- Joins a press drive to its frame and holds the ram's front guide. The full 100 kN pulls between its two faces, stroke after stroke.
- Datum: the face on the housing, z forward; 90° is up.
- Housing: 115 square, corners on 140; bore 95; eight M8 threads at radius 58, 10° either side of each diagonal; 6 mm dowel at radius 58, 135°, standing out 8.
- Frame: plate 20 thick, bore 65, six M12 on a circle of 88, the first at 45°.
- Ram 50 across; its bush, 60 x 120, lies at z -20 to 100. Wiper 58 x 7 in front.
- Rubber ring 82 x 10 stops the ram's carrier at z -45.
- Grease nipple M6 on the 180° side, reaching the bush at z 53, nothing protruding.
- Dust, oil mist. 200 a year.

All the force crosses this block through screws, so it is 42CrMo4, turned from bar, milled square and nickel-plated against the workshop air.

It is 104 mm long between its two faces. The eight M8 screws pass right through, with their heads sunk 40 mm below the frame's face, which leaves 64 mm of block under each head. Each carries 12.5 kN. The M12 threads are 24 mm deep, for 16.7 kN each.

A 38 mm spigot centres the block in the housing, and a 30 mm pilot centres it in the frame. The bush goes in from behind, up to a 52 mm lip that clears the ram. In front of the lip sits the wiper, with 3.5 mm of pilot wall round it. The rubber ring is let 3 mm into the spigot's end, so its rear face lies at z -45.

The nipple sits in a 6 mm deep pocket, and a 5 mm hole leads on to the bush.

CAD program (build123d, mm):

```python
"""Front block."""

import math
from build123d import *

PITCH = {3: 0.5, 4: 0.7, 5: 0.8, 6: 1.0, 8: 1.25, 10: 1.5, 12: 1.75}
CORE = {3: 2.5, 4: 3.3, 5: 4.2, 6: 5.0, 8: 6.8, 10: 8.5, 12: 10.2}
CLEAR = {3: 3.4, 4: 4.5, 5: 5.5, 6: 6.6, 8: 9.0}
SINK = {5: 10.0, 6: 11.0, 8: 14.0}
POINT = 0.3  # height of a 118 degree drill point, in diameters
MOUTH = 0.3  # chamfer on tapped and reamed holes
LEAD_IN = 0.8  # chamfer on seats, spigots and bores
SLIP = 0.03  # clearance of a pilot in its seat
PILOT_PLAY = 0.06  # the same for a large f7 pilot
SQUARE = 115
CORNER_D = 140
HALF = SQUARE / 2
BORE_D = 95
BLOCK_SCREWS = [(58, a + s) for a in (45, 135, 225, 315) for s in (-10, 10)]
BLOCK_DOWEL = (58, 135)
END_M = 8
END_DOWEL_D = 6
END_DOWEL_L = 16
BLOCK_L, SPIGOT_L, PILOT_D, PILOT_L = 104, 38, 65, 30  # pilot 65 f7 for the press frame
MOUNT_SCREWS = [(44, 45 + 60 * k) for k in range(6)]  # six M12 on a circle of 88
MOUNT_M = 12
MOUNT_TAP = 24
BLOCK_SINK = 40
BUSH_D, BUSH_L, BUSH_END, LIP_D = 60, 120, 100, 52
WIPER_D, WIPER_L = 58, 7
NIPPLE_Z, NIPPLE_M, NIPPLE_SINK_D, NIPPLE_SINK, NIPPLE_TAP = 53, 6, 12, 6, 7
BUFFER_D = 82
BUFFER_SINK = 3


def polar(radius, angle):
    return radius * math.cos(math.radians(angle)), radius * math.sin(math.radians(angle))


def spots(pattern):
    return [polar(*p) for p in pattern]


def contour(start, *steps, way=1):
    """Corners (r, z) of a stepped round. A step: diameter, the z it runs to, chamfers at its start and end."""
    points, z = [], start
    for d, to, first, last in ((*step, 0, 0)[:4] for step in steps):
        r = d / 2
        points += [(r - way * first, z), (r, z + first)] if first else [(r, z)]
        points += [(r, to - last), (r - way * last, to)] if last else [(r, to)]
        z = to
    return [p for p, q in zip(points, [None, *points]) if p != q]


def bore(start, *steps):
    return contour(start, *steps, way=-1)


def section(outside, inside=None):
    """Half section of a turned piece, to be revolved about Z."""
    inside = inside or [(0, outside[0][1]), (0, outside[-1][1])]
    return Plane.XZ * Face(Wire.make_polygon([*outside, *reversed(inside)]))


def radial(angle, radius, z):
    """A place on a round piece that looks outward, with its X along the axis."""
    return Location(Plane((*polar(radius, angle), z), x_dir=(0, 0, 1), z_dir=(*polar(1, angle), 0)))


class Drilled(BasePartObject):
    """A hole down from each place, in steps of (diameter, depth), with a chamfered mouth and the drill's point."""

    def __init__(self, *steps, mouth=0.0, point=True):
        corners = bore(0, (*steps[0], mouth), *steps[1:])
        tip = steps[-1][1] + point * POINT * steps[-1][0]
        outline = [(0, 0, 0), *[(r, 0, -z) for r, z in corners], (0, 0, -tip)]
        super().__init__(Solid.revolve(Face(Wire.make_polygon(outline)), 360, Axis.Z), mode=Mode.SUBTRACT)


def core_depth(size, depth):
    return depth + 2 * PITCH[size]


class Tapped(Drilled):
    def __init__(self, size, depth):
        super().__init__((size, depth), (CORE[size], core_depth(size, depth)), mouth=MOUTH)


def square_section(width, corner_d):
    with BuildSketch(mode=Mode.PRIVATE) as shape:
        Rectangle(width, width)
        Circle(corner_d / 2, mode=Mode.INTERSECT)
    return shape.sketch


BLOCK_END = BLOCK_L + PILOT_L
BLOCK_OUTSIDE = contour(-SPIGOT_L, (BORE_D - SLIP, 0, LEAD_IN), (CORNER_D, BLOCK_L), (PILOT_D - PILOT_PLAY, BLOCK_END, 0, LEAD_IN))
BLOCK_BORE = bore(-SPIGOT_L, (BUFFER_D, BUFFER_SINK - SPIGOT_L, 0.5), (BUSH_D + 1, BUSH_END - BUSH_L), (BUSH_D, BUSH_END, 0.5),
                  (LIP_D, BLOCK_END - WIPER_L), (WIPER_D, BLOCK_END, 0, 0.5))

with BuildPart() as block:
    revolve(section(BLOCK_OUTSIDE, BLOCK_BORE), Axis.Z)
    extrude(square_section(SQUARE, 2 * CORNER_D), amount=BLOCK_END, both=True, mode=Mode.INTERSECT)
    with Locations((0, 0, BLOCK_L)):
        with Locations(*spots(MOUNT_SCREWS)):
            Tapped(MOUNT_M, MOUNT_TAP)
        with Locations(*spots(BLOCK_SCREWS)):
            Drilled((SINK[END_M], BLOCK_SINK), (CLEAR[END_M], BLOCK_L), point=False)
    with Locations(Location(polar(*BLOCK_DOWEL), (180, 0, 0))):
        Drilled((END_DOWEL_D + SLIP, END_DOWEL_L / 2 + 1), mouth=MOUTH)
    with Locations(radial(180, HALF, NIPPLE_Z)):
        Drilled((NIPPLE_SINK_D, NIPPLE_SINK), (NIPPLE_M, NIPPLE_SINK + NIPPLE_TAP), (CORE[NIPPLE_M], HALF - BUSH_D / 2 + 1))

result = block.part
```
